First gear of a small reduction drive in a cat toy, fitted to the motor's shaft. Heights are from the motor's front face.

1. Shaft: 1.0 mm steel, ending at 4.1 mm, with a straight knurl 1.08 mm over its crests from 2.1 to 3.8 mm.
2. A fixed wall ends at 1.6 mm.
3. It drives a moulded wheel of 28 teeth, module 0.3, pressure angle 25°, profile shift −0.25, at a centre distance of 5.55 mm. That wheel's teeth lie between 1.9 and 3.15 mm.
4. It runs at 14,000 rpm under load, both ways.
5. Torque is 0.64 mN m at the current limit, and 1.7 mN m when a paw stops the toy's wheel.
6. It must be quiet and never slip on the shaft.

Two go into each toy, 400,000 a year.

The centre distance leaves room for 2 × 5.55 / 0.3 − 28 = 9 teeth. At 25° a standard tooth is undercut below about 11, so the profile is shifted outward by 0.25 module, where 0.2 would be just enough. The roots are rounded.

PA6 is quiet at 14,000 rpm and tough enough to be pressed over a knurl. The shock puts 1.7 / 1.35 = 1.3 N on a tooth, about 10 MPa over the 1.25 mm in mesh.

The bore is 0.99 mm, so it is barely tight on the plain shaft, and the crests bite 0.045 mm into each side. The knurl carries the torque, not hoop tension, and 0.5 mm of wall remains under the roots. A short lead-in at the motor's end starts it straight.

It is 2.3 mm long, from 0.2 mm off the wall to the shaft's end. That covers the whole knurl and more than the mating teeth. All teeth are moulded in one cavity, so no parting line crosses them.

The model, in CadQuery:

```python
"""Pinion. The motor's front face is at z = 6.8, and z points away from the motor."""

import math
import cadquery as cq

KNURL_TIGHT = 0.01
LEAD_IN = 0.3  # the usual depth; this bore has 0.2
PRESSURE, SHIFT, BACKLASH = 25, 0.25, 0.06
PINION_TOOTH, WHEEL_TOOTH, ROOT_ROUND = (0.9, 1.4), (1.1, 1.25), 0.35  # addendum and dedendum, and the height of the round root, in modules
STAGES = ((9, 28, 0.3), (9, 30, 0.3), (9, 25, 0.4))  # pinion, wheel and module
PINION_Z = (8.6, 10.9)
MOTOR_SHAFT_D = 1


def sin(degrees):
    return math.sin(math.radians(degrees))


def cos(degrees):
    return math.cos(math.radians(degrees))


def tan(degrees):
    return math.tan(math.radians(degrees))


def level(z):
    return cq.Workplane("XY", origin=(0, 0, z))


def lead_in(at, d, mouth, inward, deep=LEAD_IN):
    """The chamfer at the mouth of a hole that runs along z, that way."""
    return cq.Workplane(
        obj=cq.Solid.makeCone(d / 2 + deep, d / 2 - 0.1, deep + 0.1, cq.Vector(*at, mouth), cq.Vector(0, 0, inward))
    )


def teeth(count, module, z):
    """An involute outline with round roots at height z; pinions are shifted out, and wheels in."""
    shift, (addendum, dedendum) = (SHIFT, PINION_TOOTH) if count < 17 else (-SHIFT, WHEEL_TOOTH)
    pitch = module * count / 2
    base, root, tip = pitch * cos(PRESSURE), pitch + module * (shift - dedendum), pitch + module * (shift + addendum)
    foot = root + module * ROOT_ROUND
    start = max(base, foot)
    middle = (start + tip) / 2
    thick = module * (math.pi / 2 + 2 * shift * tan(PRESSURE)) - BACKLASH / 2

    def involute(r):
        a = math.acos(min(base / r, 1))
        return math.tan(a) - a

    def half(r):
        return math.degrees(thick / (2 * pitch) + involute(pitch) - involute(r))

    def at(r, side, k):
        angle = 360 * k / count + side * half(r)
        return r * cos(angle), r * sin(angle)

    outline = level(z).moveTo(*at(foot, -1, 0))
    for k in range(count):
        if start > foot:
            outline = outline.lineTo(*at(start, -1, k))
        outline = (
            outline.threePointArc(at(middle, -1, k), at(tip, -1, k))
            .lineTo(*at(tip, 1, k))
            .threePointArc(at(middle, 1, k), at(start, 1, k))
        )
        if start > foot:
            outline = outline.lineTo(*at(foot, 1, k))
        outline = outline.threePointArc(at(root, 0, k + 0.5), at(foot, -1, k + 1))
    return outline.close()


def make_pinion():
    count, _, module = STAGES[0]
    return (
        teeth(count, module, PINION_Z[0])
        .extrude(PINION_Z[1] - PINION_Z[0])
        .faces(">Z")
        .workplane(origin=(0, 0, PINION_Z[1]))
        .hole(MOTOR_SHAFT_D - KNURL_TIGHT)
        .cut(lead_in((0, 0), MOTOR_SHAFT_D, PINION_Z[0], 1, 0.2))
    )


result = make_pinion()
```
